A safety clutch on a robot joint's motor shaft is pressed together by a wave spring of 105 N, a ring from 42.3 to 50.3 mm across. Design the flat part that goes on each side of this spring, 80 a year. One of them rests on the shaft's shoulder, which is only 1.2 mm wide and starts at 42 mm diameter. The other presses on a friction lining, 51 outside and 42.3 inside, and holds it back with up to 0.9 N m when the clutch slips. Both must turn with the shaft, which is 7075-T6 aluminium, 42 across with two flats 40 apart, yet slide along it freely. The space around is a 58 mm bore, and each may be at most 1 mm thick. It runs dry.

On one side the spring would overhang the narrow shoulder, and on the other its waves would press the lining in spots. A flat ring cures both, so the same piece serves twice.

It is 51 mm across, the size of the lining, and 0.91 thick. The bore repeats the shaft's shape with 0.3 mm of play: 42.3 round, with flats 40.3 apart. That lets it slide under the spring but not spin.

The flats touch near their ends, about 6.4 mm from the middle, so 0.9 N m makes roughly 70 N at each of two contacts, little for steel. The shaft's aluminium is softer, and its corners bed in by a few microns until a strip about 0.2 mm wide bears: 70 N on 0.2 x 0.91 mm is 385 MPa, under the 500 or so at which it yields. The ring is 304 stainless, which can't rust onto the lining and needs no coating that would change the friction.

The outline is laser cut from sheet. Tumbling then takes off the burr, which would otherwise score the lining.

The part in build123d (millimetres):

```python
"""Medium clutch washer."""

import math
from dataclasses import dataclass
from functools import cache
from typing import NamedTuple
from build123d import *

HEAD = {3: 5.5, 4: 7, 5: 8.5, 6: 10, 8: 13, 10: 16}  # ISO 4762
GAP, COLLAR = 1, 2  # between a housing's mouth and the next link: running gap, output flange's collar
STEP = GAP + COLLAR
CAP_SLOPE = 15
CAP_LIP = (1.5, 3)
CAP_FLOOR = 3
END_PLATE = 4  # flange of the motor's end plate
STAR_T, LINING_T, CLUTCH_WASHER_T, PRESSURE_T, DISC_T = 1.21, 0.5, 0.91, 2.2, 0.5
HUB_PILOT = 1.5
HUB_BRIM = 2.5
STUB_STEP, STUB_FLAT = 1.5, 1  # the rotor shaft's shoulder under the clutch, and the flats that drive its washers
STAR_PLAY = 0.3
WAVE_HIGH = 2.1
BOARD_T = 2
BOARD_POST = 15
POST_WAY = 9
RING_T = 2.5
READER_T = 2


class Socket(NamedTuple):
    """The mouth of a link, which takes a spigot and a ring of countersunk screws under a rubber band."""

    name: str
    od: float
    bore: float
    depth: float
    screws: int
    m: int
    length: int


class Reducer(NamedTuple):
    """Hollow strain wave unit, 100:1, with its own crossed roller bearing."""

    name: str
    od: float
    flange: float
    pcd: float
    m: int
    body: float
    depth: float
    rise: float
    length: float
    bore: float
    shaft: float
    out_d: float
    out_pcd: float
    out_m: int
    in_d: float
    in_pcd: float
    in_m: int
    grams: tuple


class Motor(NamedTuple):
    """Frameless motor kit; its stack length and winding are ordered to suit the joint."""

    name: str
    od: float
    stack: float
    winding: float
    gap_d: float
    bore: float
    rim: float
    slots: int
    grams: tuple


@dataclass(frozen=True)
class Module:
    """One size of joint. Its z runs from the housing's mouth to the cap, its x along the branch."""

    name: str
    od: float
    wall: float
    length: float
    axis: float  # mouth to the branch's axis
    branch: float  # joint's axis to the branch's mouth
    cap_low: float  # the cap's depth over the branch
    socket: Socket
    reducer: Reducer
    motor: Motor
    bearing: tuple  # bore, outside, width
    tube: tuple  # cable tube: outside, wall
    steady: tuple  # its bearing in the rotor shaft: bore, outside, width
    web: float  # output flange under its screws
    screws: tuple  # lengths at the reducer's flange, output and input
    post_pcd: float
    posts: int
    cap_post: int
    brake_at: float
    clutch: int  # newtons on the brake star's two linings; at 0.35 the joints slip at 383, 171 and 62 N m, between their peak and the reducer's
    wave: tuple  # the spring's strip: width, thickness
    motor_plug: float  # from the axis
    motor_pins: float  # their pitch
    rated: float  # the lesser of the reducer's all-day torque and the motor's x 100 x 0.8
    peak: float  # as the controller limits it
    speed: float

    seat = property(lambda j: j.reducer.rise - STEP)
    lip = property(lambda j: j.reducer.od + 0.2)
    bulkhead = property(lambda j: j.seat + 2 * j.reducer.m + 7)
    body_end = property(lambda j: j.seat + j.reducer.depth + 1)
    input_end = property(lambda j: j.reducer.length - STEP - 1)
    stator = property(lambda j: j.input_end + 1.5)
    disc = property(lambda j: j.input_end + j.screws[2] - 4 - DISC_T)
    shaft_end = property(lambda j: j.disc - PRESSURE_T)
    star = property(lambda j: j.shaft_end - LINING_T - STAR_T)
    stub = property(lambda j: j.star - LINING_T - WAVE_HIGH - 2 * CLUTCH_WASHER_T)
    stub_r = property(lambda j: j.bearing[0] / 2 - STUB_STEP)
    clutch_r = property(lambda j: j.disc_r - HUB_BRIM)
    steady_seat = property(lambda j: j.shaft_end - HUB_PILOT - j.steady[2])
    disc_bore = property(lambda j: j.reducer.in_pcd + HEAD[j.reducer.in_m] + 1)
    race = property(lambda j: j.stub - 0.5 - j.bearing[2])
    plate = property(lambda j: j.disc + DISC_T - 5)
    plate_low = property(lambda j: j.plate - 1 - j.bearing[2])
    ring_bore = property(lambda j: j.steady[0] - 1)
    sleeve = property(lambda j: j.plate - END_PLATE)
    sleeve_d = property(lambda j: j.post_pcd + 6 if j.posts == 3 else j.post_pcd + 8)
    board = property(lambda j: j.plate + BOARD_POST)
    cap_seat = property(lambda j: j.board + BOARD_T + j.cap_post + CAP_FLOOR)
    ring = property(lambda j: j.board - READER_T - 0.5 - RING_T)
    disc_r = property(lambda j: round((j.reducer.in_pcd + HEAD[j.reducer.in_m]) / 2 + 7.5))
    pin_r = property(lambda j: j.disc_r + 3.3)
    lead_r = property(lambda j: j.motor.od / 2 - 3.5)
    rim = property(lambda j: j.length - j.cap_low - j.od / 2 * math.tan(math.radians(CAP_SLOPE)))  # the cap's seam on the axis
    register = property(lambda j: max(j.od - 2 * j.wall + 2, j.post_pcd + POST_WAY))
    register_floor = property(lambda j: max(j.sleeve, math.floor(2 * j.rim + j.cap_low - j.length - CAP_LIP[1])))


MEDIUM = Module(
    "Medium", 120, 4.5, 132, 62, 76, 8.5, Socket("Medium", 118, 106, 12, 8, 4, 12),
    Reducer("hollow-shaft strain wave reducer, high-torque size 25, ratio 100, 140 N m mean, peak 204 N m, bore 29", 115, 9, 102, 4, 90, 27.5, 21, 55.5, 29, 35, 76, 57, 4, 42, 35.5, 3, (1428, 420, 200)),
    Motor("frameless torque motor 85 x 18, bore 51, 1.9 N m, peak 5.3 N m, 48 V, 3300 rpm winding", 85, 18, 5.5, 63, 51, 2.2, 18, (396, 156)),
    (45, 58, 7), (22.225, 2.5), (20, 27, 4), 11, (16, 16, 45), 92, 4, 15, 90, 105, (4, 0.45), 22.5, 5, 140, 150, 180)


def clutch_washer(j):
    """One on each side of the wave spring; the shaft's flats turn them."""
    with BuildSketch() as bore:
        Circle(j.stub_r + STAR_PLAY / 2)
        Rectangle(2 * j.clutch_r, 2 * (j.stub_r - STUB_FLAT) + STAR_PLAY, mode=Mode.INTERSECT)
    with BuildPart() as washer:
        with BuildSketch():
            Circle(j.clutch_r)
            add(bore.sketch, mode=Mode.SUBTRACT)
        extrude(amount=CLUTCH_WASHER_T)
    return washer.part


@cache
def make_medium_clutch_washer():
    return clutch_washer(MEDIUM)


result = make_medium_clutch_washer()
```
